A lift unit hangs on the side of a box boom. Its base plate is screwed to two pads on the boom's wall, and this is the pad nearer the column. 60 a year.

Datum: the lift unit's vertical axis at the base plate's mid-height, x along the boom away from the column, z up.

- Boom wall: 10 mm thick, welded, not flat enough to screw a ground plate to. Its flat part reaches from z = -294 to +212 mm.
- A stiffener stands inside the boom at x = -307 mm.
- Base plate: edge at x = -367 mm; five M12 screws at x = -345 mm, every 110 mm from z = -261 to +179 mm. They reach 14 mm beyond the plate's back.
- Load: 930 kg hanging from both pads, with a tilting moment of 3.6 kN m when the machine brakes.
- Both pads must end in one plane.

This pad gives a ground plate a true face on a wall that isn't true, and gives the screws some thread. Half of the tilting moment, 1.8 kN m over the 440 mm between end screws, pulls one of them with about 4.1 kN.

It is an S235 plate, 100 x 500 mm, laser-cut and welded to the boom. It goes on 25 mm thick. After stress relief both pads are milled in one set-up to 20 mm, which brings them into one plane.

The threads are M12 through the whole 20 mm, so the screws' 14 mm never touch the wall.

The width runs from the base plate's edge to x = -267 mm. That takes it 40 mm past the stiffener, so the pull goes into the stiffener and not only into 10 mm of wall. The height stays 3 mm inside the wall's flat part at each end.

The part in CadQuery (millimetres):

```python
"""Inner pad, drawn lying down: x is the brief's x, y is the brief's z (up), and z points out from the boom's wall, which lies at z = 0."""

import cadquery as cq

SEAT = 20
PAD, PAD_X, PAD_Z = (100, 500), -317, -41
BASE_BOLTS = [(-345, PAD_Z + 110 * k) for k in range(-2, 3)]

pad = (
    cq.Workplane("XY")
    .center(PAD_X, PAD_Z)
    .rect(*PAD)
    .extrude(SEAT)
    .edges("|Z")
    .fillet(6)
    .faces(">Z")
    .workplane(origin=(0, 0, SEAT))
    .pushPoints(BASE_BOLTS)
    .hole(12)
)

result = pad
```
